This closes the top of the mower's hydraulic tank and also holds the suction filter beside it.

Datum is the deck's centre, in mm: y forward, x right as you face the machine's front. The tank's 2 mm steel walls stand at x ±202 and, at the back, y 298. The front wall follows a 436 radius about the datum, then runs straight to corners at ±202, 387, rounded to 14.

Passing through: 32 mm necks at (0, 392) and (92, 378), and 12 mm pipes at (170, 372) and (136, 330). The filter hangs underneath, 118 mm down, centred on (232, 254), outside the tank. It has M6 threads at (217, 239) and (247, 269), and 14 mm ports at (219, 267) and (245, 241). Full, it weighs 0.8 kg; allow 5 g.

At the lid's height, the engine's stand reaches forward to y 296.5 between x ±149, and the pump's bracket to y 219 behind the filter. A fixed post of the frame, 57 mm across, stands at (288.5, 288.5), with a screw head 3 mm proud of it toward the datum. The lid slides 50 mm up past it with the deck.

It must stay oil-tight and stand washing. 300 a year.

The walls are 2 mm mild steel, and the lid is 5 mm of the same: it is welded on, and a welded seam can't leak like a gasket. It follows the tank's outline and is laser-cut flat, with no folds.

Necks and pipes are welded in, so their holes are only 0.4 mm larger, 32.4 and 12.4 mm.

The filter could have a bracket of its own. I let the lid run on as a tab past the tank's rear right corner instead, which saves a piece and a weld. The tab has two 6.6 mm screw holes and two 16 mm holes for the ports. At the tank's corner, where it bends most, it is about 35 mm wide. At 5 g the filter pulls with 39 N, 53 mm away: in a 2 mm lid, 2.1 N·m on 23 mm³ is 90 MPa. Its weight also lies about 60 mm below the tab, so a slanting jolt works on 80 mm: 3.1 N·m, or 135 MPa. Mild steel takes 235 MPa once, but the engine shakes the filter both ways, 60 times a second. Beside the weld at the tank's corner a swing of 80 MPa lasts two million times, which is nine hours; only about 60 MPa lasts for good. At 5 g a 2 mm tab would swing by 270 MPa, and could crack there; a 4 mm one would still swing by 67 MPa. So the lid is 5 mm thick: that leaves 22 MPa, a swing of 43 MPa, and 5 mm still welds to the 2 mm walls and the thin pipes if the arc is held on the lid. It weighs 2.0 kg, where 2 mm would weigh 0.8 kg. The corners round the tab are rounded, so that no crack starts there. Powder coat after welding.

CAD program (build123d, mm):

```python
"""Oil tank lid. Its tab carries the filter.
Here y counts toward the rear, so the brief's y values are negative; z counts up from the lid's underside."""

import math
from build123d import *

CLEAR = {3: 3.4, 4: 4.5, 5: 5.5, 6: 6.6, 8: 9, 10: 11, 12: 13.5}
OIL_W = 404
OIL_FRONT = 436
OIL_BACK = 298
OIL_T = 2  # the tank's walls
LID_T = 5  # the engine shakes the filter on its tab
OIL_NECK_Y = 392
NECK_HOLE = 32.4
OIL_STUBS = [(170, -372), (136, -330)]
OIL_STUB_D = 12
SERVICE_PLUG_AT = (92, -378)
FILTER_AT = (232, -254)


def sin(angle):
    return math.sin(math.radians(angle))


def cos(angle):
    return math.cos(math.radians(angle))


def tan(angle):
    return math.tan(math.radians(angle))


def bent_path(points, radii, closed=False):
    """Lines through the points, each corner rounded to its radius."""
    points, runs = [Vector(p) for p in points], []
    for k, (p, r) in enumerate(zip(points, radii)):
        if not r:
            runs.append((p, None, p))
            continue
        a, b = (points[k - 1] - p).normalized(), (points[(k + 1) % len(points)] - p).normalized()
        half = a.get_angle(b) / 2
        runs.append((p + a * (r / tan(half)), p + (a + b).normalized() * (r / sin(half) - r), p + b * (r / tan(half))))
    edges = []
    for k, (start, middle, end) in enumerate(runs):
        if middle is not None:
            edges.append(Edge.make_three_point_arc(start, middle, end))
        after = runs[(k + 1) % len(runs)][0]
        if (closed or k < len(runs) - 1) and (after - end).length > 1e-6:
            edges.append(Edge.make_line(end, after))
    return Wire(edges)


def outline(points, plane=Plane.XY):
    """A face through (x, y) or (x, y, corner radius)."""
    area = sum(a[0] * b[1] - a[1] * b[0] for a, b in zip(points, [*points[1:], points[0]]))
    points = list(points) if area > 0 else list(reversed(points))
    return plane * Face(bent_path([p[:2] for p in points], [p[2] if len(p) > 2 else 0 for p in points], closed=True))


OIL_SWEEP = 24
OIL_CORNER = 12
FILTER_SCREWS, FILTER_PORTS = [(-15, 15), (15, -15)], [(-13, -13), (13, 13)]


def oil_front(grow=0):
    nose = OIL_FRONT / cos(OIL_SWEEP)
    corner = (OIL_W / 2, OIL_W / 2 * tan(OIL_SWEEP) - nose, OIL_CORNER + grow)
    return [(-OIL_W / 2, -OIL_BACK), (-corner[0], *corner[1:]), (0, -nose, OIL_FRONT - OIL_T + grow), corner, (OIL_W / 2, -OIL_BACK)]


x, y = FILTER_AT
tab = [(OIL_W / 2, -OIL_BACK - 14, 6), (x + 30, y - 16, 10), (x + 30, y + 30, 20), (x - 30, y + 30, 14), (x - 30, y - 14, 6), (x - 62, -OIL_BACK, 6)]
with BuildPart() as lid:
    extrude(outline([*oil_front(OIL_T)[:-1], *tab]), LID_T)
    for d, places in ((NECK_HOLE, [(0, -OIL_NECK_Y), SERVICE_PLUG_AT]), (OIL_STUB_D + 0.4, OIL_STUBS), (CLEAR[6], [(x + a, y + b) for a, b in FILTER_SCREWS]),
                      (16, [(x + a, y + b) for a, b in FILTER_PORTS])):
        with Locations(places):
            Hole(d / 2)

result = lid.part
```
